On a 180 degree belt curve the belt tries to creep inward. A bead under its outer edge runs behind a row of guide rollers and holds it. This part stops the edge from lifting, so that the bead cannot climb over them.

Datum: the curve's centre, with height zero at the belt's top and angles from the middle of the curve.
- Belt: outer edge at radius 856 mm; the bead is 7 mm wide and overlaps the rollers by 5.5 mm in height.
- Outer rail: web's inner face at radius 897 mm; a flange overhead at +17 mm.
- Seats: four, 20 mm square, tops at +1.5 mm, radius 870 mm, at -55, -19, 17 and 53 degrees. M6 screws come up through them.
- Thin steel blanks pass on the belt and must not catch.
- It comes off whenever the belt is changed.
- 20 a year.

The edge may rise a little but the bead must stay engaged. Lying on the seats, a flat plate leaves 1.5 mm over the belt, so at least 4 mm of the 5.5 mm overlap remains.

The part is a crescent of 3 mm S235, from radius 850 to 895 mm. It covers the outer 6 mm of the belt, nearly the whole bead, and takes no more of the carrying width. Outside it ends 2 mm short of the rail's web. Drawn to the web's own radius it would have no clearance. Two powder coats take some 0.15 mm and a rolled and welded web can stray by a millimetre, while the M6 screws have only 0.3 mm of play to each side in the seats' 6.6 mm holes: such a plate might not reach its place. The 2 mm take up both and leave some 0.85 mm.

A blunt end would catch blanks. Beyond 55 degrees the inner edge therefore runs on as a straight tangent; by the ends, at 66 degrees, it has drawn back to radius 866 mm, clear of the belt.

The screws come from below, so four 8.7 mm holes take M6 clinch nuts and nobody has to hold a nut under the flange. It is laser cut and powder coated by itself. Sheet thinner than 1.5 mm could slip under its edge, which is to be tested.

The model, in FreeCAD:

```python
"""Left keeper. The origin is on the curve's centre; z = 0 is the plate's underside, 1.5 mm above the belt's top. X points to the middle of the curve."""

import math
import FreeCAD as App
import Part
from FreeCAD import Vector

CLINCH_HOLE = {5: 6.4, 6: 8.7}
RAIL_T = 3
LEFT_R, RIGHT_R = 900, 770  # outer faces of the curves
BELT_EDGE = {LEFT_R: LEFT_R - 44, RIGHT_R: RIGHT_R - 52}  # outer radii of the curved belts
BEAD_W = 7
COMB_FINGERS = 8
COMB_PITCH = 9
KEEPER_T = 3
KEEPER_ANGLE = 55
KEEPER_END = 66
KEEPER_SCREW_IN = 30
KEEPER_PLAY = 2  # to the rail's web, for its coat and its stray
Z = Vector(0, 0, 1)


def cos(degrees):
    return math.cos(math.radians(degrees))


def polar(r, degrees):
    """The point at this radius and angle from X, on the plate's underside."""
    return Vector(r * cos(degrees), r * math.sin(math.radians(degrees)), 0)


def holes(part, points, d, depth):
    """Drills the part upwards at these points of its underside."""
    return part.cut([Part.makeCylinder(d / 2, depth, p, Z) for p in points])


def keeper_screws(radius):
    return [polar(radius - KEEPER_SCREW_IN, a + b) for a in COMB_ANGLES for b in EAR_ANGLES]


COMB_HALF = COMB_FINGERS * COMB_PITCH / 2
COMB_ANGLES, EAR_ANGLES = (-COMB_HALF - 1, COMB_HALF - 1), (-2 * COMB_PITCH, 2 * COMB_PITCH)
radius = LEFT_R

inner, outer = BELT_EDGE[radius] - BEAD_W + 1, radius - RAIL_T - KEEPER_PLAY
# past KEEPER_ANGLE the inner edge runs straight on, tangent to its arc
end = inner / cos(KEEPER_END - KEEPER_ANGLE)

outer_start, outer_end = polar(outer, -KEEPER_END), polar(outer, KEEPER_END)
inner_start, inner_end = polar(inner, -KEEPER_ANGLE), polar(inner, KEEPER_ANGLE)
end_low, end_high = polar(end, -KEEPER_END), polar(end, KEEPER_END)

profile = Part.Wire([
    Part.Arc(outer_start, polar(outer, 0), outer_end).toShape(),
    Part.LineSegment(outer_end, end_high).toShape(),
    Part.LineSegment(end_high, inner_end).toShape(),
    Part.Arc(inner_end, polar(inner, 0), inner_start).toShape(),
    Part.LineSegment(inner_start, end_low).toShape(),
    Part.LineSegment(end_low, outer_start).toShape(),
])
keeper = Part.Face(profile).extrude(Z * KEEPER_T)
keeper = holes(keeper, keeper_screws(radius), CLINCH_HOLE[6], KEEPER_T)

result = keeper
Part.show(result)
```
